The isolator of a motor starter clips onto a 35 mm DIN rail (IEC 60715). This part is its rear housing and its foot. Distances are in front of the rail's lips, and from the rail's centre line.

- Rail: horizontal, lips 1 mm thick, mounting plate 7.5 mm behind their front.
- Contact housing: 45 × 88 mm, seated at 13 mm. Two 2.9 mm screws, 40 mm above and below centre, reach back to 3 mm.
- Contact carrier: moves back 5.6 mm and must be stopped there. Two pegs on it, 14 mm left and right, end at 23.5 mm when off.
- Two return springs, 7 mm outside and 5.8 mm inside, surround those pegs and reach back to 2 mm; 6.3 N each when on.
- A fitter must release the isolator from the front with a screwdriver.
- Loads: 2.3 N m from the handle, and a forward pull if someone tugs the interlocked door.
- Live parts inside; up to 54 °C. 2,000 a year.

The foot has to let go for a screwdriver, but not when the door is pulled. Those two loads act in different directions, and the catch is shaped for that. The material is glass-filled flame-retardant polyamide, since the base encloses live parts, and one moulding includes the spring catch.

- The upper hook is fixed. The lower one sits at the free end of an arm, cut loose from the floor by 1.7 mm slots.
- The arm is 2 mm wide, so it bends up and down to pass the lip. It is 11 mm deep against a forward pull. A 4 mm rib inside provides part of that, and makes it (11/7)³ = 3.9 times as stiff as without.
- A tab on the arm reaches 6.6 mm below the housing, with a 4.5 × 1.5 mm slot for the blade.
- Two 4 mm pegs guide the springs. They end at 17.9 mm, where the carrier's pegs land after 5.6 mm.
- Screw holes are 11 mm deep, 1 mm more than the screws need.
- Windows in the floor let the mould's core form the hooks.
- The 2 mm gap between the tab and the lower wall in front of it is closed to both halves of the mould. It needs a slide, drawn out downwards.

The model, in CadQuery:

```python
"""Isolator base."""

import cadquery as cq

CENTRE, DRAFT = [(0, 0)], 1
PILOT = 2.4
PEG = 4
RECESS, HOOK, HOOK_SLOT, HOOK_TIP, FOOT = 35.3, 30, 1.2, 16.3, 5  # IEC 60715 foot
CATCH_ARM, CATCH_Y, TAB, TAB_X = 20, -(RECESS + 2) / 2, 8, 11  # sprung catch and its release tab
WIDTH = 45
HEIGHT = 88
WALL = 2
ISOLATOR_BASE = 13
CASE_PILOT = 11
CASE_SCREWS = [(0, 40), (0, -40)]
OVERRUN = 5.6
PITCH = 14
SPRINGS = [(-PITCH, 0), (PITCH, 0)]
YOKE = 14
SPRING_PEG = 3.5


def extruded(profile, z0, z1, draft=DRAFT):
    """Extrudes the profile from z0 to z1, narrowing by the draft."""
    prism = profile.extrude(abs(z1 - z0), taper=draft)
    if z1 < z0:
        prism = prism.mirror("XY")
    return prism.translate((0, 0, z0))


def rounded_pad(w, h, z0, z1, r):
    outline = cq.Sketch().rect(w, h).vertices().fillet(r)
    return extruded(cq.Workplane("XY").placeSketch(outline), z0, z1)


def pad(w, h, z0, z1, at=CENTRE, draft=DRAFT):
    return extruded(cq.Workplane("XY").pushPoints(at).rect(w, h), z0, z1, draft)


def block(w, h, z0, z1, at=CENTRE):
    return pad(w, h, z0, z1, at, draft=0)


def boss(d, z0, z1, at=CENTRE, draft=DRAFT):
    return extruded(cq.Workplane("XY").pushPoints(at).circle(d / 2), z0, z1, draft)


def rail_foot(width, hook):
    """IEC 60715 foot: two ribs, with hooks whose lead-ins ride over the rail's lips."""
    ribs = pad(width, WALL, 0, -FOOT, [(0, s * (RECESS + WALL) / 2) for s in (-1, 1)])
    root = RECESS / 2 + 0.2
    lip = (
        cq.Workplane("YZ")
        .polyline([(root, -FOOT), (root, -HOOK_SLOT), (HOOK_TIP, -HOOK_SLOT), (HOOK_TIP, -HOOK_SLOT - 0.5)])
        .close()
        .extrude(hook / 2, both=True)
    )
    return ribs.union(lip).union(lip.mirror("XZ"))


def switch_base(top):
    """Its lower hook sits at the end of a sprung arm, which a screwdriver in the tab draws back."""
    slot = HOOK + 3.2
    return (
        rounded_pad(WIDTH, HEIGHT, top, 0, r=3)
        .cut(rounded_pad(WIDTH - 2 * WALL, HEIGHT - 2 * WALL, top, WALL, r=1.5))
        .union(boss(6.6, WALL, top, CASE_SCREWS, draft=0.5))
        .cut(boss(PILOT + 0.1, top, top - CASE_PILOT, CASE_SCREWS, draft=0.5))
        .union(rail_foot(WIDTH - 3, HOOK))
        .cut(block(HOOK + 1, 1.7, 0, WALL, [(0, RECESS / 2 - 0.85)]))  # window over the fixed hook
        .cut(block(slot, 1.7, 0, WALL, [(0, CATCH_Y + s * 1.85) for s in (-1, 1)]))  # frees the arm
        .cut(pad(1.6, WALL + 1, -FOOT, WALL, [(HOOK / 2 + 0.8, CATCH_Y)]))
        .cut(pad(CATCH_ARM, 2, -FOOT, 0, [((CATCH_ARM - slot) / 2, CATCH_Y + 1.9)]))
        .cut(pad(TAB + 4.4, 30, 2 * WALL, 0, [(TAB_X, -35)]))
        .union(block(TAB, 32, -1, WALL, [(TAB_X, CATCH_Y - 16)]))
        .cut(block(4.5, 1.5, -1, WALL, [(TAB_X, CATCH_Y - 29)]))
    )


result = (
    switch_base(ISOLATOR_BASE)
    .union(boss(PEG, WALL, ISOLATOR_BASE + YOKE - SPRING_PEG - OVERRUN, SPRINGS))  # spring guides and carrier stops
    .union(pad(HOOK + 6, WALL, WALL, 3 * WALL, [(-3, CATCH_Y)]))  # deepens the arm against a pull on the interlocked door
)
```
